An earthing switch swings three pairs of copper blades on one steel shaft. At the rear phase, the arm that carries the blades must also lead the fault current off to earth.

Measured from the shaft's axis:

- Shaft 25 mm, with an 8 mm cross pin 40 mm long.
- Two blades, 31.75 mm wide, lie on opposite sides of the arm, 41.3 mm apart. Their centre line passes 14 mm beside the axis. Two M8 screws go through both, 30 and 58 mm out.
- A copper link, 41.3 x 9.5 mm, crosses the blades' outer edges parallel to the shaft. It must press on the arm and not on those edges. Its M12 bolt sits 44 mm out and reaches 32.5 mm into the arm.

Loads: 31.5 kA for 4 s, and a third of the handle's 250 N m. The shaft turns 95°. Dry indoor air. 500 a year.

Carrying 31.5 kA decides the material: the arm is copper, milled from the solid and silvered for its joints.

- Each blade lies on more than 1,000 mm² of the arm. Half the current through that is less than 15,750 / 1,000 = 16 A/mm².
- The edge under the link stands 1.5 mm proud of the blades, so the bolt's force goes into the current joint.
- Copper is soft, so the M12 thread runs through the full 33 mm. It passes between the two blade screws with 4 mm of metal on each side.
- The screw holes are 8.1 mm, a close fit, because the screws work in shear.
- The hub is 40 mm across, as long as the cross pin. The pin bears on 7.5 mm of wall at each end: 83,000 / (2 x 16.25) = 2.6 kN, on 60 mm², is 43 N/mm².

The part in FreeCAD (millimetres):

```python
"""Bonded arm."""

import math
import FreeCAD as App
import Part
from FreeCAD import Vector

CLOSE_HOLE = 8.1  # for an M8 that works in shear
SHAFT_D = 25
CROSS_PIN = 8
CRANK_HUB = 20
BAR_WIDE = 41.275
BLADE_WIDE = 31.75
EARTH_OFFSET = 14
EARTH_ARM_LONG = 70
EARTH_SCREWS_AT = (30, 58)
EARTH_BOND_AT = 44
BOND_PAD = 1.5


def outline(corners, z=0):
    """A polygon through (u, v, corner radius), at height z."""
    points = [Vector(u, v, z) for u, v, radius in corners]
    arcs = []
    for i, (u, v, radius) in enumerate(corners):
        p = points[i]
        back = (points[i - 1] - p).normalize()
        ahead = (points[(i + 1) % len(points)] - p).normalize()
        half = back.getAngle(ahead) / 2
        run = radius / math.tan(half)
        middle = (back + ahead).normalize() * (radius / math.sin(half) - radius)
        arcs.append((p + back * run, p + middle, p + ahead * run))
    edges = []
    for i, (start, middle, end) in enumerate(arcs):
        edges.append(Part.Arc(start, middle, end).toShape())
        edges.append(Part.LineSegment(end, arcs[(i + 1) % len(arcs)][0]).toShape())
    return Part.Face(Part.Wire(edges))


def holes(diameter, places):
    """Through holes along z."""
    return [Part.makeCylinder(diameter / 2, BAR_WIDE + 2, Vector(x, y, -BAR_WIDE / 2 - 1))
            for x, y in places]


def shaft_seat(pin=CROSS_PIN, at=0):
    cross = Part.makeCylinder(pin / 2, 2 * CRANK_HUB + 2, Vector(0, -CRANK_HUB - 1, at), Vector(0, 1, 0))
    return holes(SHAFT_D, [(0, 0)]) + [cross]


def earthing_arm_blank(pad=0):
    inner, outer = EARTH_OFFSET - BLADE_WIDE / 2, EARTH_OFFSET + BLADE_WIDE / 2 + pad
    profile = outline([(-CRANK_HUB, -CRANK_HUB, 19), (14, -CRANK_HUB, 15), (26, inner, 8), (EARTH_ARM_LONG, inner, 3), (EARTH_ARM_LONG, outer, 3),
                       (22, outer, 10), (10, CRANK_HUB, 8), (-CRANK_HUB, CRANK_HUB, 19)], -BAR_WIDE / 2)
    return profile.extrude(Vector(0, 0, BAR_WIDE))


bolt = 12
depth = BLADE_WIDE + BOND_PAD
pad = BOND_PAD

hub = earthing_arm_blank(pad)
screws = holes(CLOSE_HOLE, [(at, EARTH_OFFSET) for at in EARTH_SCREWS_AT])
# the bond bolt's hole goes right through the arm, between the blades
bond = Part.makeCylinder(bolt / 2, depth + 2, Vector(EARTH_BOND_AT, EARTH_OFFSET - BLADE_WIDE / 2 - 1, 0), Vector(0, 1, 0))
for tool in screws + [bond] + shaft_seat():
    hub = hub.cut(tool)

result = hub
Part.show(result)
```
